Please design the base of the toy dinosaur's head: its upper teeth, and the frame that hangs the head on the body. Coordinates are x backward from the front axle, z up from the floor and w sideways from the middle, in mm.

- The head shell sits on top at z 48, with four 2.6 mm screws at x -25, w ±9 and x -7, w ±14.
- The head nods 41° on two 2.5 mm pins at (x 46, z 36). Their heads are 4.5 mm wide and 0.7 thick.
- The gearbox, from x 32.5 back, is 21.5 to each side. Moving links start at w 24.6.
- A slotted link at w 24.6 to 26.8 nods the head by a 3 mm peg at (49.1, 58.3), each side.
- The jaw hangs on a 2 mm pin at (24, 44.5). A 3.2 mm spring pushes up at x 33, w 26 left, z 55.
- A fixed pin at (36, 35) reaches out to w 26.5.
- As the head nods, a 3 mm peg on each arm swings in from behind, across the neck, with its end at w 25.

A child may pull the head with 70 N. We need 200,000 a year, in grey.

The head must straddle the gearbox, but only 3.1 mm lies between gearbox and links. Two cheek plates, from 21.75 to 24.2 mm out, use that gap. The neck pins' heads are sunk in them, so the links pass freely. About 1.5 mm of plate is left as the bearing: 35 N per pin on 2.5 x 1.5 mm is 9 MPa, which ABS bears.

The piece is one ABS moulding, so teeth, pivots and link pegs keep their places without any setting. The palate's 2 mm roof takes the four screws and runs on between the cheeks as a bridge. The bridge stops at x 28, ahead of the gearbox, and has rounded corners where it meets the cheeks near the jaw's pivot.

Each cheek arches over the fixed pin, which sweeps past as the head nods. The neck bores are 2.62 mm, to run, and the jaw pin's are 1.97, to grip. A small shelf with two lips on the left cheek holds the spring.

The model, in build123d:

```python
"""Upper teeth. The head's base: palate, fangs, and two deep cheek plates that carry the neck and jaw pivots. The palate runs on between them as a bridge."""

import math
from build123d import *

WALL = 2
DRAFT = 1
COVE = 0.5
CLEAR_D = 2.9
PIN_GRIP = 1.97
AXLE_HEAD_D = 4.5
NECK = (46, 36)
JAW_PIVOT = (24, 44.5)
INNER_LAYER = (22, 24.2)
MIDDLE_LAYER = (24.6, 26.8)
NOD_R, NOD_ANGLE = 22.5, 82
PEG_D = 3
HEAD_SCREWS, HEAD_SEAT = [(-25, 9), (-7, 14)], 48
PALATE = [(-36.5, 0), (-36.5, 14.5, 3), (-22, 19, 20), (-8, 21.2, 20), (14, 21.8)]
UPPER_TEETH = [(-36, 29, 0.5), (-32, 37), (-29, 37), (-25, 28.5, 0.5), (-21, 37), (-17, 38), (-12.5, 29, 0.5),
               (-9, 39.5), (-4, 40), (3, 33, 6), (10, 33, 4), (14, 42)]
FANG_W, PALATE_FOOT = 9.5, 15
CHEEK = [(3, 42), (3.6, HEAD_SEAT), (7.4, HEAD_SEAT), (12, 56, 3), (30, 61, 10), (44, 62.2), (52.5, 62.2, 3.4), (52, 31.2, 4.6),
         (41, 31.2, 4.6), (41.3, 46, 3), (30, 47, 2), (28.3, 40.3, 3.8), (19, 40.3, 2), (15, 42)]
CHEEK_W = 21.75
BRIDGE_X = 28
NECK_HEAD_W = 23.45
JAW_SPRING_AT, JAW_SPRING_Z = (33, 26), (42.5, 55)  # x and w; its seats on the jaw's tongue and on the left cheek
JAW_SPRING = {"wire": 0.3, "outer": 3.2, "active_coils": 11, "free_length": 16, "fitted_length": JAW_SPRING_Z[1] - JAW_SPRING_Z[0]}
PIVOT_RUN = 2.62
CASE_DRAFT = 0.6


def plan(z):
    return Plane.XY.offset(z)


def flank(w):
    return Plane.XZ.offset(w)


def across(x):
    return Plane.YZ.offset(x)


def polar(centre, radius, angle):
    return centre[0] + radius * math.cos(math.radians(angle)), centre[1] + radius * math.sin(math.radians(angle))


def rect(u0, u1, v0, v1):
    return [(u0, v0), (u1, v0), (u1, v1), (u0, v1)]


def whole(half):
    """A plan from its half; a sharp point on the middle line only marks where a straight edge crosses it."""
    return [p for p in half if p[1] or len(p) > 2] + [(p[0], -p[1], *p[2:]) for p in reversed(half) if p[1]]


def shrunk(points, by):
    """The outline moved inward, its corner radii with it."""
    spots = [Vector(p[0], p[1]) for p in points]
    hand = math.copysign(1, sum(a.cross(b).Z for a, b in zip(spots, spots[1:] + spots[:1])))
    moved = []
    for k, p in enumerate(points):
        before, after = (spots[k] - spots[k - 1]).normalized(), (spots[(k + 1) % len(spots)] - spots[k]).normalized()
        spot = spots[k] + Vector(0, 0, hand).cross(before + after) * (by / (1 + before.dot(after)))
        radius = p[2] if len(p) > 2 else 0
        moved.append((spot.X, spot.Y, radius and max(radius - by * hand * math.copysign(1, before.cross(after).Z), 0.3)))
    return moved


def rounded(points, radius):
    return [(*p[:2], p[2] if len(p) > 2 else radius) for p in points]


def height(level, point):
    return level(*point[:2]) if callable(level) else level


def outline(view, level, points):
    """A sketch with rounded corners. The level is a number, or a function of the point for a slanted plane."""
    spots = [view(height(level, p)).from_local_coords((p[0], p[1])) for p in points]
    count, corners = len(spots), []
    ways = [(spots[(k + 1) % count] - spots[k]) for k in range(count)]
    halves = [math.radians(ways[k - 1].get_angle(ways[k])) / 2 for k in range(count)]
    reach = [(p[2] if len(p) > 2 else 0) * math.tan(half) for p, half in zip(points, halves)]
    room = [0.95 * ways[k].length / max(reach[k] + reach[(k + 1) % count], 1e-9) for k in range(count)]
    for k in range(count):
        back, before, after = reach[k] * min(1, room[k - 1], room[k]), ways[k - 1].normalized(), ways[k].normalized()
        corners.append((spots[k] - before * back, before, spots[k] + after * back))
    edges = []
    for (start, way, end), following in zip(corners, corners[1:] + corners[:1]):
        if (end - start).length > 1e-6:
            edges.append(Edge.make_tangent_arc(start, way, end))
        edges.append(Edge.make_line(end, following[0]))
    return Face(Wire(edges))


def block(view, points, a, b, top=None, r=0, edge=0, draft=DRAFT, wall=0):
    """A drafted body from level a to level b, which ends in the outline top and an edge radius. With wall: the room inside it."""
    points = rounded(points, r)
    deep = max((height(b, p) - height(a, p) for p in points), key=abs)
    top = rounded(top, r) if top else shrunk(points, abs(deep) * math.tan(math.radians(draft)))
    end, way = b, math.copysign(1, deep)
    if wall:
        top = shrunk([tuple(v + (u - v) * wall / abs(deep) for u, v in zip(p, q)) for p, q in zip(points, top)], wall)
        points, end = shrunk(points, wall), lambda u, v: height(b, (u, v)) - way * wall
    lid = outline(view, end, top)
    body = Solid.make_loft([outline(view, a, points).outer_wire(), lid.outer_wire()], ruled=True)
    if edge and not wall:
        body = body.fillet(edge, min(body.faces(), key=lambda f: (f.center() - lid.center()).length).edges())
    return body


def prism(view, points, a, b, r=0):
    """A body of one outline, for low features and for trimming."""
    return Solid.extrude(outline(view, a, rounded(points, r)), view(0).z_dir * (b - a))


def coved(room, mouth, wall):
    """The room inside walls of that thickness, with its edges rounded but for those in the plane of its mouth."""
    return room.fillet(COVE * wall, [edge for edge in room.edges() if abs(mouth.to_local_coords(edge.center()).Z) > 0.1])


def post(view, at, d, a, b, draft=DRAFT, end=None):
    """A round boss or hole of diameter d at level a, which narrows toward level b."""
    end = end or d - 2 * abs(b - a) * math.tan(math.radians(draft))
    base = Plane(view(a).from_local_coords(tuple(at[:2])), x_dir=view(a).x_dir, z_dir=view(a).z_dir * math.copysign(1, b - a))
    return Solid.make_cylinder(d / 2, abs(b - a), base) if abs(end - d) < 1e-6 else Solid.make_cone(d / 2, end / 2, abs(b - a), base)


def bore(view, at, d, a, b):
    return post(view, at, d, a, b, draft=0)


def pair(*solids):
    """Left features with their right twins."""
    return [*solids, *(s.mirror(Plane.XZ) for s in solids)]


def beneath(rim, floor=-40, wide=90):
    """All that lies under a rim line seen from the side."""
    return prism(flank, [*rim, (rim[-1][0] + 30, rim[-1][1]), (rim[-1][0] + 30, floor), (rim[0][0], floor)], -wide, wide)


NOD_PIN = polar(NECK, NOD_R, NOD_ANGLE)


def palate_room(wall=WALL):
    return block(plan, whole([*PALATE[:-1], (20, PALATE[-1][1])]), PALATE_FOOT, HEAD_SEAT,
                 top=whole([(x + 1.2 * (x < -30), y and y - 0.6, *r) for x, y, *r in [*PALATE[:-1], (20, PALATE[-1][1])]]), wall=wall)


def between_cheeks():
    """The room between the cheeks, which widens upward and downward from the palate."""
    slack = 20 * math.tan(math.radians(CASE_DRAFT))
    half = [(CHEEK_W + slack, HEAD_SEAT - 20), (CHEEK_W, HEAD_SEAT), (CHEEK_W + slack, HEAD_SEAT + 20)]
    return prism(across, half + [(-w, z) for w, z in reversed(half)], 0, 60)


outer, (x, _), top, half = INNER_LAYER[1], JAW_SPRING_AT, JAW_SPRING_Z[1], JAW_SPRING["outer"] / 2 + 0.25
spring_seat = [(x - half - 1.2, top - 2.5), (x - half, top - 2.5), (x - half, top), (x + half, top), (x + half, top - 2.5),
               (x + half + 1.2, top - 2.5), (x + half + 1.2, top + 1.4), (x - half - 1.2, top + 1.4)]
with BuildPart() as teeth:
    add(palate_room(0))
    add(coved(palate_room(), plan(PALATE_FOOT), WALL), mode=Mode.SUBTRACT)
    add(beneath([(-50, 36), (-35, 36), (-34.2, 37), *UPPER_TEETH[1:], (14.2, 60)]), mode=Mode.SUBTRACT)
    add(pair(block(plan, rect(-36, -32, FANG_W - 3, FANG_W + 3), 37, 23.5, top=rect(-34.6, -33.2, FANG_W - 0.8, FANG_W + 0.8), r=0.6),
             block(plan, rect(-34.4, -32, FANG_W - 3, FANG_W + 4), 37, HEAD_SEAT - 1, r=0.6, draft=-DRAFT)))
    add([*pair(block(flank, CHEEK, CHEEK_W - 0.1, outer, draft=3) - between_cheeks(), prism(flank, [*CHEEK[:2], (14.1, HEAD_SEAT), (14, 42)], 20.4, 22.6)),
         prism(plan, rect(13, BRIDGE_X, -CHEEK_W - 0.5, CHEEK_W + 0.5), HEAD_SEAT - WALL, HEAD_SEAT)])
    fillet([teeth.edges().sort_by_distance((JAW_PIVOT[0], y, z))[0] for y in (CHEEK_W, -CHEEK_W) for z in (HEAD_SEAT, HEAD_SEAT - WALL)], COVE * WALL)
    add([*pair(post(flank, NOD_PIN, PEG_D, outer - 0.5, MIDDLE_LAYER[1] + 0.6, 0)), block(flank, spring_seat, outer - 0.5, outer + 4.2)])
    # seats for the neck pins' heads, and a ramp that turns the arm's peg aside
    add(pair(bore(flank, NECK, AXLE_HEAD_D + 0.2, NECK_HEAD_W - 0.1, outer + 1),
             prism(plan, [(NECK[0] + 3.4, outer), (NECK[0] + 7, outer - 1.2), (NECK[0] + 7, outer)], 30, 43)), mode=Mode.SUBTRACT)
    add([bore(flank, NECK, PIVOT_RUN, -30, 30), bore(flank, JAW_PIVOT, PIN_GRIP, -30, 30), *pair(*(bore(plan, at, CLEAR_D, 40, 50) for at in HEAD_SCREWS))],
        mode=Mode.SUBTRACT)

result = teeth.part
```
